Boards reach our coating machine's chain conveyor from another machine, and may arrive up to 3.5 mm to one side. This piece steers the board's edge into line. There is one at each end of both rails: 800 a year.

Measure along the track outward from the rail plate's end, and across it outward from the board's true edge. The rail plate lies 14 to 24 mm across. The chain runs 0.25 mm from the board's edge and, at this level, turns down 10 mm before the plate's end. The cabinet's outermost face is at +23 along.

The piece is held between a cover above and a ledge below, 5 mm apart, by two M4 screws at +11 along, 8 and 17 mm across. Boards are glass-fibre, up to 4 kg, and slide past all day. Lacquer and solvent are about.

A board edge of glass fibre scrapes past all day among solvents, so the guide is stainless 304. It fills the 5 mm between cover and ledge, which makes it a flat plate that can be laser-cut complete, with two 4.5 mm holes for the M4 screws.

The guiding edge lies 0.25 mm from the board, level with the chain. Over the last 6 mm it flares out by 3.5, about 30°, so a board that is 3.5 mm aside meets a slope and not a corner. An 8 mm radius blends slope and straight. The 4.5 mm holes let the guide shift 0.25 mm either way on its screws, as much as the gap to the board, so it is set level with the chain against a straightedge before they are tightened.

The plate runs from -5 to +21 mm along the track. That leaves 5 mm to the chain and 2 mm to the cabinet's outermost face, so the gap to the next machine stays short. A step cut into its back passes round the end of the rail plate with 1 mm to spare. Being flat, it can be turned over, and one part serves both hands.

The part in OpenSCAD (millimetres):

```openscad
/*
Entry guide. Its flare brings a board that arrives up to 3.5 aside into line with the chain.

x runs along the track from the rail's middle, so the rail plate's end is at x = 455; z runs across, outward from the board's true edge;
y is up, from the middle of the guide's thickness.
*/

$fn = 96;

RAIL_L = 910;
RAIL_PLATE = [14, 24];
LINK_W = [0.25, 11.25];
ENTRY_X = [450, 476];
ENTRY_T = 5;
ENTRY_FLARE = [6, 3.5];
ENTRY_SCREW_X = 466;
ENTRY_SCREW_Z = [8, 17];
M4_CLEARANCE = 4.5;

near = ENTRY_X[0];
far = ENTRY_X[1];
long = ENTRY_FLARE[0];
wide = ENTRY_FLARE[1];
flare_angle = atan2(wide, long);
flare_r = 8;
corner_r = 2;

// Points along an arc, counterclockwise from angle a to angle b.
function arc(centre, r, a, b) =
    let (n = ceil($fn * (b - a) / 360))
    [for (i = [0:n]) centre + r * [cos(a + (b - a) * i / n), sin(a + (b - a) * i / n)]];

// Lies under the cover's end, round the rail plate's end; edge is its side toward the board.
module entry_plate(edge, t) {
    plate_end = RAIL_L / 2 + 1;
    rotate([90, 0, 0])
        linear_extrude(t, center = true)
            difference() {
                polygon(concat(
                    edge,
                    arc([far - corner_r, RAIL_PLATE[1] - corner_r], corner_r, 0, 90),
                    [
                        [plate_end, RAIL_PLATE[1]],
                        [plate_end, RAIL_PLATE[0] - 1],
                        [near, RAIL_PLATE[0] - 1]
                    ]
                ));
                for (z = ENTRY_SCREW_Z)
                    translate([ENTRY_SCREW_X, z])
                        circle(d = M4_CLEARANCE);
            }
}

entry_plate(
    concat(
        [[near, LINK_W[0]]],
        arc([far - long - flare_r * tan(flare_angle / 2), LINK_W[0] + flare_r], flare_r, -90, flare_angle - 90),
        [[far, LINK_W[0] + wide]]
    ),
    ENTRY_T
);
```
